Three of these, 6,000 a year, hold a robot's two horizontal chassis plates 101 mm apart, face to face, and each takes up to 145 N of drive force along its length. Seen from a datum on the lower plate, that plate has M5 threads 42 mm to each side and 14.5 mm outward, while the upper plate has 5.5 mm holes 42 mm to each side and 14.5 mm inward; both sets of screws are driven from above, and the upper plate goes on last, when nobody can reach beneath it. At two of the three places a 90 mm high battery stands on the inward side, 3.5 mm from the datum, with foam between.

The two rows of holes lie on opposite sides, and that suits a Z section. The upper flange turns away from the lower screws, so a driver reaches them from above before the upper plate is on. The upper flange takes two clinched M5 nuts, because nothing can be held under it later.

The piece is 2.5 mm DC01, cut by laser, bent twice and zinc plated. It is 110 mm long, with flanges reaching 24 mm from the web's middle. The web stands on the datum line, so its inner face lies 2.25 mm from the battery and backs the foam.

A 60 x 56 mm window leaves two legs, each 25 mm wide. The 145 N bends each leg with 72.5 N × 28 mm = 2 N m, or about 8 MPa. Along its length the web is therefore stiff; across it, it is not, and the three must not all stand the same way.

The part in build123d (millimetres):

```python
"""Chassis web."""

from build123d import *

plate_t = 4
clear = {3: 3.4, 4: 4.5, 5: 5.5, 6: 6.6, 8: 9}  # ISO 273 clearance holes
clinch_hole = {4: 5.4, 5: 6.4, 6: 8.7}  # for self-clinching nuts
bottom_z = 50
upper_z = 155
bottom_top = bottom_z + plate_t
web_t, web_flange, web_l, web_hole_x, web_hole_y = 2.5, 24, 110, 14.5, 42
web_h = upper_z - bottom_top
web_line = [(web_flange, web_t / 2), (0, web_t / 2), (0, web_h - web_t / 2), (-web_flange, web_h - web_t / 2)]
SIDES = (-1, 1)


def profile(points, radii=None, grow=0):
    """A polygon with rounded corners; radii: one for all, or {corner: radius}."""
    with BuildSketch() as sketch:
        Polygon(*points, align=None)
        for k, r in (radii if isinstance(radii, dict) else dict.fromkeys(range(len(points)), radii) if radii else {}).items():
            fillet(sketch.vertices().sort_by_distance((*points[k], 0))[0], r)
        if grow:
            offset(amount=grow, kind=Kind.INTERSECTION)
    return sketch.sketch


def across(points, radii=None, grow=0, half=400):
    """A side view (y, z) drawn out along x, by half to each side."""
    with BuildPart() as part:
        extrude(Plane.YZ * profile(points, radii, grow), half, both=True)
    return part.part


def folded(line, t, half):
    """A strip t thick, bent along a middle line (y, z) with an inner radius of t."""
    line = [Vector(*p) for p in line]
    normals = [(b - a).normalized().cross(Vector(0, 0, -1)) for a, b in zip(line, line[1:])]
    mitres = [normals[0], *((a + b) / (1 + a.dot(b)) for a, b in zip(normals, normals[1:])), normals[-1]]
    points = [p + m * t / 2 for p, m in zip(line, mitres)] + [p - m * t / 2 for p, m in zip(line[::-1], mitres[::-1])]
    radii = {}
    for k, (a, b) in enumerate(zip(normals, normals[1:]), 1):
        radii[k], radii[len(points) - 1 - k] = (t, 2 * t) if a.cross(b).Z > 0 else (2 * t, t)
    return across([(p.X, p.Y) for p in points], radii, half=half)


def holes(d, points, depth=2000):
    """Holes along z in the piece that is being built, centred on the points."""
    with Locations(*points):
        Cylinder(d / 2, depth, mode=Mode.SUBTRACT)


with BuildPart() as part:
    add(folded(web_line, web_t, web_l / 2))
    holes(clear[5], [(k * web_hole_y, web_hole_x) for k in SIDES])
    holes(clinch_hole[5], [(k * web_hole_y, -web_hole_x) for k in SIDES])
    with BuildSketch(Plane.XZ):
        with Locations((0, web_h / 2)):
            RectangleRounded(60, 56, 10)
    extrude(amount=web_t, both=True, mode=Mode.SUBTRACT)

result = part.part
```
